This is the board that a hand-cranked coffee mill stands on. The mill weighs about 2.3 kg, and its handle turns at a radius of 100 mm. Positions are from the board's middle.

- Two side walls stand on it, 14 mm thick and 123 mm long from front to back, with their centres 54.5 mm to the left and right.
- Each wall has two screw pilots, 18 mm deep, 31 mm in front of and behind the middle. The screws are countersunk wood screws, 3.5 × 30, with 7 mm heads at 90 degrees.
- A drawer 93 mm wide slides on its upper face between the walls.
- The mill should resist tipping when the user leans on the handle.
- Shelf place: 180 mm square.
- Kitchen air, dry to steamy; a traditional wooden look.
- 20,000 a year.

Tipping sets the width. With a board 158 mm square, whose lower edge is rounded by 3 mm, the mill turns over an edge 76 mm from the middle. A push on the handle at 100 mm then has a lever of 24 mm, and the weight alone balances about 22.6 N × 76 / 24 = 72 N. A base no wider than the 123 mm box, with the same rounding, would hold only about 32 N.

I make it of cherry, 13 mm thick, sawn, routed and varnished. That thickness leaves 17 mm of a 30 mm screw in the wall, just short of the pilot's end.

The four holes are 3.7 mm, countersunk from below to 7.2 mm, so the heads lie flush and don't scratch the shelf. The upper edge is rounded by 4 mm. The middle stays plain, as a track for the drawer. The holes leave the wood only 0.2 mm of play round the screws, so dry and steamy air is still to be tested.

The model, in CadQuery:

```python
"""Base."""

import cadquery as cq

BOARD, BOARD_T = 158, 13
TOP_ROUND, UNDER_ROUND = 4, 3
BOX, WALL_T = 123, 14
WALL_AT = (BOX - WALL_T) / 2
FIX_Y = 31  # screws, in front of and behind the middle
FIXINGS = [(x, y) for x in (-WALL_AT, WALL_AT) for y in (-FIX_Y, FIX_Y)]
SCREW_CLEAR = 3.7
SCREW_SINK = 7.2


def moulded_board():
    return (
        cq.Workplane("XY")
        .box(BOARD, BOARD, BOARD_T, centered=(True, True, False))
        .faces(">Z").edges().fillet(TOP_ROUND)
        .faces("<Z").edges().fillet(UNDER_ROUND)
    )


base = (
    moulded_board()
    .faces("<Z").workplane(origin=(0, 0, 0))
    .pushPoints(FIXINGS)
    .cskHole(SCREW_CLEAR, SCREW_SINK, 90)
)

result = base
```
